The turning shoulder of a robot arm holds the drive of the vertical axis and carries the next joint sideways.

Datum: the seat for the drive's flange, on the vertical axis, heights upwards.
- Drive, entering from below: flange 170 mm across, then a 146 mm pilot, narrowing to 127 mm from about 36 mm up; 137 mm long above the seat. Twelve M6 screws on a 158 mm circle reach 12 mm past the seat.
- A 170 mm spacer follows it, then a bearing that sits in the fixed foot. The foot begins 39 mm below the seat and is 181 mm across at its top.
- Next joint: horizontal axis 71 mm up. Its coupling, 207 mm across and 26 mm long, ends 140 mm from the vertical axis and has twelve radial M8 threads at mid-length. A 1.5 mm band covers their screws.
- Three cables, up to 5.5 mm thick, pass between the two.
- Load about the horizontal axis: 950 N·m, 1,400 at peak, with every carton; 870 N of weight.
- A separate cover closes the top. Indoors. 300 a year.

Two crossing bores with a cable passage between them make a hollow, branched shape. At 300 a year I sand-cast it in A356 on one core and machine only the seats, the outlet, the rim and the holes.

The body is 180 mm across with 6 mm walls, and swells to 110 mm from the axis opposite the outlet. The skirt round the drive's flange is thinner: 4.5 mm, and 4 mm where the neck's hollow lies behind it. A 19 mm bulkhead behind the drive's flange takes the M6 threads, 13.5 mm deep. The neck widens to 226 mm round the coupling's socket. Twelve countersunk holes pass the M8 screws: 1,400 N·m at 103.5 mm radius is 1.1 kN on each. A groove 1.5 mm deep takes the band.

The load's path settles the rest. The torque runs along the neck and turns into the bulkhead, so the neck's wall is about 9 mm there, not 6. The bulkhead's edge is rounded R10 and meets the neck with an R8 fillet. Both are formed by the core, so they cost no machining. The upper rim slants, higher on the outlet's side.

The model, in CadQuery:

```python
"""Shoulder housing. z points down, from an origin 9 mm below the seat for the drive's flange; x points to the outlet."""

import math
import cadquery as cq

FIT = 0.06  # play of a pilot, taken off the shaft
LEAD = 0.6  # lead-in chamfers

# the drive in the housing, size 40
od, flange, face = 170, 14, 30
pcd, count, m, screw = 158, 12, 6, 35
pitch, tap_drill = 1, 5
case_flange, sleeve, bulkhead = 9, 146, 19

# the next joint, size 50, at the outlet
joint_shroud, socket, coupling = 226, 207, 26
radial_m, radial_count, radial_clear = 8, 12, 9

BAND_T = 1.5
SEAM = 1
wall, r, half, reach, step = 6, 90, 90, 110, -14
side, seam, knee, slope = -80, -114, -90, 21.5
outlet = 140
neck = ((20, 83), (50, 86), (80, 94), (101, 108), (112, 113))
neck_walls = (9, 9, 10, 10, 10)  # the radial wall at each point of the neck; at the last one the outlet's cored bore sets it, at 12.5
BLEND, STEP_BLEND = 8, 10  # between a housing and its outlet; along the edge of its swelling
BULKHEAD_LIP, BULKHEAD_BLEND = 10, 8  # in the shoulder: the radius of the bulkhead's edge in the neck, and its fillet to the neck's wall
STOCK = 2.5  # on the castings' machined faces
PRINT = 30  # how far skin and core run on past a finished face

rim_end = seam - (half - knee) * math.tan(math.radians(slope))
front, rear = face + PRINT, rim_end - PRINT
outlet_bore = socket / 2 - STOCK - 0.5  # the cored radius in the outlet's end


def half_section(*points):
    """A body about the z axis, from a section through points (r, z)."""
    return cq.Workplane("XZ").polyline(points).close().revolve()


def crown(inset=0.0):
    """The housing's outline under its cap, swelling on the side away from the outlet, as a prism that runs on past both ends."""
    edge, corner = half - inset, 0.65 * half
    centre = 2 * half - reach
    y = half - corner
    run = math.sqrt((2 * half - corner) ** 2 - y**2)
    k = (2 * half - inset) / (2 * half - corner)
    return (
        cq.Workplane("XY", origin=(0, 0, rear))
        .moveTo(0, edge)
        .lineTo(centre - run, edge)
        .tangentArcPoint((centre - k * run, k * y), relative=False)
        .threePointArc((inset - reach, 0), (centre - k * run, -k * y))
        .tangentArcPoint((centre - run, -edge), relative=False)
        .lineTo(0, -edge)
        .threePointArc((edge, 0), (0, edge))
        .close()
        .extrude(front - rear)
    )


def neck_body(curve):
    """The neck that leads to the next link, running on past its end."""
    end = outlet + PRINT
    return (
        cq.Workplane("XZ", origin=(0, 0, side))
        .spline(curve, tangents=[(1, 0), (1, 0)])
        .lineTo(end, curve[-1][1])
        .lineTo(end, 0)
        .lineTo(curve[0][0], 0)
        .close()
        .revolve(360, (0, 0), (1, 0))
    )


# The housing about its own axis
swelling = (
    crown()
    .intersect(half_section((0, step + 0.2 * r), (r / 2, step + 0.2 * r), (2 * r, step - 0.4 * r), (2 * r, rear), (0, rear)))
    .faces("%CONE")
    .edges("not %LINE")
    .fillet(STEP_BLEND)
    .intersect(cq.Workplane("XY", origin=(-r, 0, 0)).box(2 * r, 4 * r, 6 * r))
)
barrel = swelling.union(cq.Workplane("XY", origin=(0, 0, rear)).circle(r).extrude(front - rear))

# The skin, with a fillet where the neck leaves the barrel
crease = barrel.union(neck_body(list(neck))).edges(
    cq.selectors.BoxSelector((20, -100, -200), (100, 100, 50), boundingbox=True)
)
skin = crease[::-1].fillet(BLEND)

# What the core leaves hollow; a bulkhead for the reducer's screws stays, and stock in every bore
back, core_pilot = -case_flange - bulkhead, sleeve / 2 - STOCK
walled = (
    crown(wall)
    .intersect(half_section((0, back), (core_pilot, back), (core_pilot + 60, back - 30), (core_pilot + 60, -400), (0, -400)))
    .edges(cq.selectors.BoxSelector((-150, -150, back - 30), (150, 150, back - 2), boundingbox=True))
    .fillet(4)
)

bulkhead_section = (
    cq.Sketch()
    .polygon([
        (0, back - 1),
        (core_pilot, back - 1),
        (r - 0.5, back - 1 - (r - core_pilot) / 2),
        (r - 0.5, front),
        (0, front),
        (0, back - 1),
    ])
    .vertices("<Y")
    .fillet(BULKHEAD_LIP)
    .reset()
)
passage = neck_body([(x, min(radius - w, outlet_bore)) for (x, radius), w in zip(neck, neck_walls)]).cut(
    cq.Workplane("XZ").placeSketch(bulkhead_section).revolve()
)
# the next joint's torque passes from the neck into the bulkhead here
passage = (
    passage.edges()
    .filter(lambda e: e.geomType() == "BSPLINE" and e.Center().x < 95)
    .fillet(BULKHEAD_BLEND)
)

# All that lies behind the housing's rim, which is level up to the knee and then rises towards the outlet
far = 160
behind_seam = (
    cq.Workplane("XZ")
    .polyline([
        (-far, -400),
        (far, -400),
        (far, seam - (far - knee) * math.tan(math.radians(slope))),
        (knee, seam),
        (-far, seam),
    ])
    .close()
    .extrude(far, both=True)
)

# The seat and the bores for the drive
pilot, shroud = (sleeve + FIT) / 2, max(od + 1, 2 * r - 12) / 2
drive_cuts = half_section(
    (0, 100),
    (r + 5, 100),
    (r + 5, face - SEAM),
    (shroud, face - SEAM),
    (shroud, -case_flange),
    (pilot + LEAD, -case_flange),
    (pilot, -case_flange - LEAD),
    (pilot, back - 3),
    (0, back - 3),
)

# What is milled away at the outlet, from its end face
bore, seat = socket / 2, joint_shroud / 2 - BAND_T
outlet_cuts = (
    cq.Workplane("XZ", origin=(outlet, 0, side))
    .polyline([
        (-coupling, 0),
        (-coupling, bore),
        (-LEAD, bore),
        (0, bore + LEAD),
        (0, seat),
        (-coupling, seat),
        (-coupling, seat + 5),
        (60, seat + 5),
        (60, 0),
    ])
    .close()
    .revolve(360, (0, 0), (1, 0))
)

# Threads for the reducer's screws; each is drilled three pitches further
tap_depth = screw - flange - case_flange + max(1.5, m / 4)
drill_depth = tap_depth + 3 * pitch
tapped = half_section(
    (0, 0.5),
    (m / 2, 0.5),
    (m / 2, -tap_depth),
    (tap_drill / 2, -tap_depth),
    (tap_drill / 2, -drill_depth),
    (0, -drill_depth - 0.6 * tap_drill / 2),
).val()
housing_holes = (
    cq.Workplane("XY", origin=(0, 0, -case_flange))
    .polarArray(pcd / 2, 0, 360, count)
    .eachpoint(lambda loc: tapped.moved(loc), True)
)

# Radial countersunk screws in the link that slides over a coupling
sunk = round((1.12 * radial_m) ** 2 / joint_shroud + 0.1, 1)  # how far a head lies under the cylinder, so that its rim doesn't stand out
csk = round(2.24 * radial_m + 2 * sunk, 2)
depth = (joint_shroud - socket) / 2
countersunk = (
    cq.Workplane("XY")
    .polyline([
        (0.5, 0),
        (0.5, csk / 2 + 0.5),
        (-(csk - radial_clear) / 2, radial_clear / 2),
        (-depth, radial_clear / 2),
        (-depth, 0),
    ])
    .close()
    .revolve(360, (0, 0), (1, 0))
    .val()
)
outlet_holes = (
    cq.Workplane("YZ", origin=(outlet - coupling / 2, 0, side))
    .polarArray(seat, 180 / radial_count, 360, radial_count)
    .eachpoint(lambda loc: countersunk.moved(loc), True)
)

casting = (
    skin.cut(walled.union(passage))
    .cut(behind_seam)
    .cut(drive_cuts)
    .cut(outlet_cuts)
    .cut(housing_holes)
    .cut(outlet_holes)
)

result = casting
```
